- Closes the front of a generator's body, carries its control panel and lets in 3 m³ of cooling air a minute.
- Datum: x from the middle plane, z from the floor, depth d behind the front rim.
- Shells: a ledge 3 deep, starting at d 45 at mid-height and d 77.5 at top and bottom. Under the handle's feet, above z 394, their full wall runs on to d 47: x ±54 there, widening to ±77 at d 77.5. M5 threads face forward at d 26.5 (x ±118.5, z 349; x ±116.5, z 38) and sideways at x ±144.7, d 18.5, z 220.
- Panel: steel, 1.2 thick, 218 wide, z 162 to 352, face at d 23.5. Holes for M5 at (±82, 341) and (±89.5, 177). Its devices stand up to 20 proud.
- Terminal box behind it: flange at d 27.5, holes for 4.2 tapping screws at x ±122, z 200 and 305.
- Heat-sink fins: tips at d 39, x ±102, z 53 to 182.
- Rain, and no entry for a 12.5 mm ball (IP23).
- 30,000 a year.

This end only meets cool incoming air, so polypropylene will do, moulded with a 2.8 mm wall. The panel lies in a recess, which keeps its 20 mm high devices behind the rim. Bosses behind and beside the recess take threaded inserts for the panel and tapping screws for the terminal box.

The air comes in below the panel, in line with the fins. The grille has ten by six openings of about 19.8 by 10.3 mm, too low for the 12.5 mm ball. Together they open about 12,200 mm² at the face, so 0.05 m³/s enters at 4 m/s. The slats climb 9 mm over a depth of 14 mm, and rain that lands on them runs back out. The lowest row, though, has only a level sill under it: spray at 60° from the vertical falls 8.1 mm over that depth, so what enters in the top 2 mm of the 10.2 mm opening gets inside. A sixth slat, starting at z 64 and climbing like the others, must be added before the part is made. One mould half forms their upper faces and the other their undersides, so the slope needs no slide. But the upright bars thicken toward the rear by 0.1 mm a side, which grips the rear half's steel under the slats; there their flanks must taper 0.5° the other way before the mould is cut. Two cheeks lead the air on to the fins.

Only the notches for the two sideways screws need slides.

The model, in build123d, which still lacks the sixth slat and the bars' reversed taper:

```python
"""Front cap. x and z are the brief's; y runs rearward from the middle of the generator's length, so the front rim lies at y = -267 and d = y + 267."""

import functools
import math
from build123d import *

def polar(r, angle, at=(0, 0)):
    return at[0] + r * math.cos(math.radians(angle)), at[1] + r * math.sin(math.radians(angle))


DRAFT = 1  # degrees, mouldings
CLEAR = {3: 3.4, 3.5: 3.9, 4: 4.5, 4.2: 4.6, 5: 5.5, 6: 6.6, 8: 9}  # clearance hole for each screw
PILOT = {3.5: 2.8, 4.2: 3.3}  # pilot hole for each tapping screw
SIDES = (1, -1)
WAYS = {"X": Vector(1, 0, 0), "Y": Vector(0, 1, 0), "Z": Vector(0, 0, 1)}
PLANES = {"X": Plane.YZ, "Y": Plane.XZ, "Z": Plane.XY}  # a sketch across X is drawn in (y, z), across Y in (x, z), across Z in (x, y)
WALL = 2.8
SEAM = 0.4
FAR = 300  # beyond the housing
WAIST_Y = 195
WAIST = [(0, 11.5, 20), (134, 14, 11), (155.5, 35.5, 14), (157.5, 225, 55), (155, 345, 22), (136.5, 389, 20), (110.5, 425.5, 7), (0, 429.5, 52)]
KNUCKLE = [(0, 12.1, 20), (121, 14.4, 14), (155, 58, 20), (156.8, 225, 55), (154.3, 343, 22), (135.8, 388, 20), (109, 425.1, 9), (0, 429, 52)]
KNUCKLE_Y = [230, 229, 229, 230, 231, 228, 214, 224]  # where each corner turns into the end cap's slope
RIM = [(0, 45, 20), (115, 45, 9), (146.5, 86, 10), (151, 225, 55), (148, 329, 19), (133, 367, 18), (107, 385.5, 15), (0, 388, 50)]
RIM_ROUND = 5
END_Y = 267  # half the length
FACE_STEP = 4.5  # the end face lies this far inside the rim
END_FACE = [(110, 53, 10), (136, 88, 16), (140.5, 225, 900), (138, 327, 70), (125.5, 358, 45), (103, 374, 30), (0, 376.5, 900)]
CAP_SEAM = [(189.5, 0, 0), (189.5, 52, 14), (222, 85.5, 22), (222, 328, 40), (189.5, 374.5, 25), (189.5, 520, 0)]  # y, z, radius
HANDLE_APRON = [(54, -220, 8), (84, -180, 0), (84, 180, 0), (54, 220, 8)]  # x, y: the shells run on under the handle's feet
FLANGE_IN = 31.5
CAP_BOSS = 5
CAP_SCREWS = [(118.5, 349), (116.5, 38)]  # x, z
CAP_WELL = 15
NOTCH_IN, NOTCH_Z, NOTCH_X, NOTCH_H = 18.5, 220, 147.5, 19
HATCH = (2, 394, 109, 92)  # front y, lower edge z, rear y, inner edge x
INSERT_L = 8
PANEL_Y, PANEL_T, PANEL_BOSS = -243.5, 1.21, 12
PANEL_EDGE = [(109, 162, 16), (109, 322, 40), (85, 352, 14)]
RECESS_MOUTH = [(114, 151, 20), (114, 325, 44), (88, 359, 18)]
GRILLE_W, GRILLE_Z, GRILLE_CELLS, GRILLE_BAR, GRILLE_DEPTH = 222, (64, 140), (10, 6), 2.4, 14
SLAT_RISE, SLAT_LAND = 9, 1  # the slats climb inward and shed the rain
SLATS = [GRILLE_Z[0] + k * (GRILLE_Z[1] - GRILLE_Z[0]) / GRILLE_CELLS[1] for k in range(1, GRILLE_CELLS[1])]
PANEL_SCREWS = [(s * x, z) for x, z in ((82, 341), (89.5, 177)) for s in SIDES]
BOX_Y = (PANEL_Y + PANEL_T + WALL, -191.5, -178)
BOX_SCREWS = [(s * 122, z) for s in SIDES for z in (200, 305)]
SINK_Y = (-228, -204, -176)


def outline(corners, r=0):
    """A sketch through corners (u, v) or (u, v, radius); r rounds those that name no radius."""
    spots, ends, edges = [Vector(c[0], c[1]) for c in corners], [], []
    for k, (here, corner) in enumerate(zip(spots, corners)):
        radius = corner[2] if len(corner) > 2 else r
        if radius <= 0:
            ends.append((here, None, here))
            continue
        back, on = (spots[k - 1] - here).normalized(), (spots[(k + 1) % len(spots)] - here).normalized()
        half = math.acos(back.dot(on)) / 2
        leg = radius / math.tan(half)
        ends.append((here + back * leg, here + (back + on).normalized() * (radius / math.sin(half) - radius), here + on * leg))
    for k, (start, middle, end) in enumerate(ends):
        if (start - ends[k - 1][2]).length > 1e-6:
            edges.append(Edge.make_line(ends[k - 1][2], start))
        if middle is not None:
            edges.append(Edge.make_three_point_arc(start, middle, end))
    return Face(Wire(edges))


def grown(corners, by):
    """Anticlockwise corners (u, v, radius), moved outward."""
    spots, out = [Vector(c[0], c[1]) for c in corners], []
    for k, (here, corner) in enumerate(zip(spots, corners)):
        a, b = (here - spots[k - 1]).normalized(), (spots[(k + 1) % len(spots)] - here).normalized()
        spot = here + Vector(a.Y + b.Y, -a.X - b.X) * (by / (1 + a.dot(b)))
        out.append((spot.X, spot.Y, max(corner[2] + math.copysign(1, a.cross(b).Z) * by, 0.5) if corner[2] else 0))
    return out


def both(half):
    """The corners of a right half, from the bottom up, and their mirror image."""
    return [*half, *((-c[0], *c[1:]) for c in reversed(half) if c[0])]


def oblong(u0, v0, u1, v1, r=0):
    return outline([(u0, v0), (u1, v0), (u1, v1), (u0, v1)], r)


def tile(w, h, r=0, at=(0, 0)):
    return oblong(at[0] - w / 2, at[1] - h / 2, at[0] + w / 2, at[1] + h / 2, r)


def disc(d, at=(0, 0)):
    return Face(Wire.make_circle(d / 2, Plane(origin=(*at, 0))))


def discs(d, spots):
    return [disc(d, at) for at in spots]


def link(a, b, d, d_b=None):
    """Two circles and the tangents between them."""
    ra, rb = d / 2, (d_b or d) / 2
    way, spread = math.degrees(math.atan2(b[1] - a[1], b[0] - a[0])), math.degrees(math.acos((ra - rb) / math.dist(a, b)))
    round_a = [polar(ra, way + turn, a) for turn in (spread, 180, -spread)]
    round_b = [polar(rb, way + turn, b) for turn in (-spread, 0, spread)]
    return Face(Wire([Edge.make_three_point_arc(*round_a), Edge.make_line(round_a[2], round_b[0]), Edge.make_three_point_arc(*round_b), Edge.make_line(round_b[2], round_a[0])]))


def laid(sketch, axis, at):
    return Pos(WAYS[axis] * at) * (PLANES[axis] * sketch)


def prisms(sketches, axis, start, end, draft=0):
    """Sketches extruded along an axis; with draft they narrow from start to end."""
    way, out = WAYS[axis] * (end - start), []
    for sketch in sketches if isinstance(sketches, list) else [sketches]:
        solid = Solid.extrude(laid(sketch, axis, start), way)
        if draft:
            walls = [f for f in solid.faces() if abs(f.normal_at().dot(WAYS[axis])) < 0.5]
            solid = solid.draft(walls, Plane(WAYS[axis] * start, z_dir=way), draft)
        out.append(solid)
    return out


def prism(sketch, axis, start, end, draft=0):
    return prisms(sketch, axis, start, end, draft)[0]


def pad(sketches, axis, start, end, draft=0):
    add(prisms(sketches, axis, start, end, draft))


def pocket(sketches, axis, start, end, draft=0):
    add(prisms(sketches, axis, start, end, draft), mode=Mode.SUBTRACT)


def spun(profile, axis="Z", at=(0, 0)):
    """A profile (radius, place along the axis[, corner radius]) revolved about the axis through at."""
    flat = outline([(c[0], -c[1] if axis == "Y" else c[1], *c[2:]) for c in profile])
    return PLANES[axis] * (Pos(*at) * Solid.revolve(Plane.XZ * flat, 360, Axis.Z))


def bored(profile, axis="Z", spots=((0, 0),)):
    add([spun(profile, axis, at) for at in spots], mode=Mode.SUBTRACT)


def insert_seats(spots, axis, mouth, end):
    """Seats of M5 inserts, cored on with a taper."""
    floor = mouth + math.copysign(INSERT_L, end - mouth)
    bored([(0, mouth), (3, mouth), (3, floor), (2.9 - abs(end - floor) * math.tan(math.radians(DRAFT)), end), (0, end)], axis, spots)


def lofted(axis, *sections):
    """A body with straight flanks through sections (sketch, place along the axis)."""
    return Solid.make_loft([laid(sketch, axis, at).outer_wire() for sketch, at in sections], ruled=True)


def within(solids, body):
    return [s for solid in solids for s in (solid & body).solids()]


def sunk(rings, depth):
    """Rings of corners, moved into the body that they bound."""
    out = []
    for i, ring in enumerate(rings):
        row = []
        for j, here in enumerate(ring):
            along = [(rings[k][j] - here) * (k - i) for k in (i - 1, i + 1) if 0 <= k < len(rings)]
            normals = [a.cross(b).normalized() for a in along for b in (here - ring[j - 1], ring[(j + 1) % len(ring)] - here)]
            mean = sum(normals, Vector()) / len(normals)
            row.append(here - mean * (depth / mean.dot(mean)))
        out.append(row)
    for end, near in ((0, 1), (-1, -2)):
        a, b, c = rings[end][:3]
        square = (b - a).cross(c - a)
        out[end] = [p + (q - p) * ((a - p).dot(square) / (q - p).dot(square)) for p, q in zip(out[end], out[near])]
    return out


def blended(rings, blends, depth=0):
    """A loft through rings of corners (x, y, z, reach of the corner's round), rounded at each inner ring over the shares (before, after) of its flanks; depth gives the body that far inside."""
    spots = [[Vector(*c[:3]) for c in ring] for ring in rings]
    rows = []
    for ring, corners in zip(sunk(spots, depth) if depth else spots, rings):
        row = []
        for j, here in enumerate(ring):
            back, on = ring[j - 1] - here, ring[(j + 1) % len(ring)] - here
            reach = corners[j][3] - depth / math.tan(math.radians(back.get_angle(on)) / 2)
            row += [here + back * min(reach / back.length, 0.47), here, here + on * min(reach / on.length, 0.47)]
        rows.append([*row, row[0]])
    between = lambda i, k, share: [p + (q - p) * share for p, q in zip(rows[i], rows[k])]
    bands, last = [], rows[0]
    for i, (before, after) in enumerate(blends, 1):
        if before < 1:
            bands.append([last, between(i, i - 1, before)])
        last = between(i, i + 1, after)
        bands.append([between(i, i - 1, before), rows[i], last])
    if not blends or blends[-1][1] < 1:
        bands.append([last, rows[-1]])
    spans = [span for j in range(0, len(rows[0]) - 1, 3) for span in (slice(j, j + 3), slice(j + 2, j + 4))]
    faces = [Face.make_bezier_surface([row[span] for row in band]) for band in bands for span in spans]
    faces += [Face(Wire([Edge.make_bezier(*row[span]) for span in spans])) for row in (rows[0], rows[-1])]
    return Solid(Shell(faces)).fix()


@functools.cache
def hull(depth=0):
    """The body of shells and caps together, or what lies that far inside it."""
    def end(way):
        rings = [[(x, way * WAIST_Y, z, r) for x, z, r in WAIST], [(x, way * y, z, r) for (x, z, r), y in zip(KNUCKLE, KNUCKLE_Y)], [(x, way * (END_Y - depth), z, r) for x, z, r in RIM]]
        if depth:
            rings[2] = [(*(p + (q - p) * (c[1] - k[1]) / (way * END_Y - k[1]) for p, q in zip(k[:3], (c[0], way * END_Y, c[2]))), c[3]) for k, c in zip(*rings[1:])]
        crest = [(x, way * END_Y, z, c[2]) for (x, z, _), c in zip(grown(both(RIM), -RIM_ROUND), both(RIM))]
        return [both(ring) for ring in rings] + ([] if depth else [crest])
    blends = [(0.008, 0.45), (0.35, 0.12)] + ([] if depth else [(0.12, 1)])
    return blended(end(-1)[::-1] + end(1), [b[::-1] for b in blends[::-1]] + blends, depth)


def cap_zone(way, gap=0):
    """All that lies beyond the seam of an end cap."""
    seam = [(way * y, z, r) for y, z, r in grown(both(CAP_SEAM), gap)[:len(CAP_SEAM)]]
    zone = prism(outline([*seam, (way * FAR, seam[-1][1], 0), (way * FAR, seam[0][1], 0)]), "X", -FAR, FAR)
    return zone - prism(outline(grown(both(HANDLE_APRON), gap)), "Z", HATCH[1], 2 * FAR)


def cap_blank(way):
    end = way * END_Y
    face, seat = end - way * FACE_STEP, end - way * (FLANGE_IN - CAP_BOSS)
    wells, screw = both(CAP_SCREWS), (end - way * NOTCH_IN, NOTCH_Z)
    with BuildPart() as p:
        add(hull())
        add(cap_zone(way, SEAM), mode=Mode.INTERSECT)
        add(hull(WALL) - prism(outline(grown(both(END_FACE), 1.5)), "Y", face - way * WALL, end, -25), mode=Mode.SUBTRACT)
        add(within(prisms(discs(CAP_WELL + 4, wells), "Y", seat, end - way * (WALL - 1), -DRAFT), hull(WALL / 2)))
        with BuildPart(mode=Mode.SUBTRACT):  # sunk face and screw wells
            pad(outline(both(END_FACE)), "Y", face, end + way, -25)
            pad(discs(CAP_WELL - 0.6, wells), "Y", seat + way * WALL, end + way, -DRAFT)
            pad(discs(CLEAR[5], wells), "Y", seat, seat + way * WALL)
        with BuildPart():  # notches of the side screws
            for s in SIDES:
                boss = prism(link(screw, (way * FAR, NOTCH_Z), NOTCH_H + 5, NOTCH_H + 7), "X", s * (NOTCH_X - WALL), s * FAR)
                add(within([boss.rotate(Axis((s * (NOTCH_X - WALL), screw[0] + way * 3, 0), (0, 0, s * way)), DRAFT / 2)], hull(WALL / 2)))
        with BuildPart(mode=Mode.SUBTRACT):
            for s in SIDES:
                pad(link(screw, (way * FAR, NOTCH_Z), NOTCH_H - 1), "X", s * NOTCH_X, s * (NOTCH_X + 12), -6)
                pad(disc(CLEAR[5], screw), "X", s * (NOTCH_X - WALL - 1), s * FAR)
    return p.part


face, floor = FACE_STEP - END_Y, PANEL_Y + PANEL_T
recess = lambda by, y: (outline(grown(both(PANEL_EDGE), by + SEAM)), y)
mouth = lambda by, y: (outline(grown(both(RECESS_MOUTH), by)), y)
(columns, _), (z0, z1) = GRILLE_CELLS, GRILLE_Z
wide = GRILLE_W / columns
field = tile(GRILLE_W - GRILLE_BAR - 0.2, z1 - z0 - GRILLE_BAR - 0.2, 7, (0, (z0 + z1) / 2))
bays = [(tile(wide - GRILLE_BAR, z1 - z0, 0, ((i + 0.5) * wide - GRILLE_W / 2, (z0 + z1) / 2)) & field).face() for i in range(columns)]
back, half = face + GRILLE_DEPTH, GRILLE_BAR / 2
slats = [outline([(face, z - half), (face + SLAT_LAND, z - half), (back, z + SLAT_RISE - half), (back, z + SLAT_RISE + half), (back - SLAT_LAND, z + SLAT_RISE + half), (face, z + half)]) for z in SLATS]
with BuildPart() as p:
    add(cap_blank(-1))
    add(lofted("Y", mouth(WALL, face + 1), recess(WALL - 0.5, floor + WALL)))
    add(lofted("Y", mouth(4, face - 0.3), mouth(1, face + 0.6), mouth(-0.6, face + 2.8), recess(0, floor)), mode=Mode.SUBTRACT)
    pocket(list((outline(grown(both(PANEL_EDGE), -5)) - [link(at, (at[0] * 1.3, at[1] + (at[1] - 257) * 0.3), 16) for at in PANEL_SCREWS]).faces()), "Y", floor - 1, floor + WALL + 1)
    pad(discs(9.5, PANEL_SCREWS), "Y", floor + WALL, floor + PANEL_BOSS, DRAFT)
    insert_seats(PANEL_SCREWS, "Y", floor, floor + PANEL_BOSS)
    pad(discs(8, BOX_SCREWS), "Y", BOX_Y[0], face + 1, -DRAFT / 2)  # for the panel box
    pocket(discs(PILOT[4.2], BOX_SCREWS), "Y", BOX_Y[0], face + WALL, DRAFT / 2)
    pad(tile(GRILLE_W + GRILLE_BAR, z1 - z0 + GRILLE_BAR, 9, (0, (z0 + z1) / 2)), "Y", face + 1, back, DRAFT / 2)
    pocket(bays, "Y", face, back, DRAFT / 2)
    pocket(tile(GRILLE_W + 9, 6, 0, (0, z1 + 1)), "Y", face + WALL, back)
    pad(slats, "X", -GRILLE_W / 2, GRILLE_W / 2)
    pad([tile(1.8, z1 - z0, 0, (s * GRILLE_W / 2, (z0 + z1) / 2 - 5)) for s in SIDES], "Y", face + 1, SINK_Y[0] + 8, DRAFT / 2)  # cheeks that lead the air to the inverter's fins

result = p.part
```
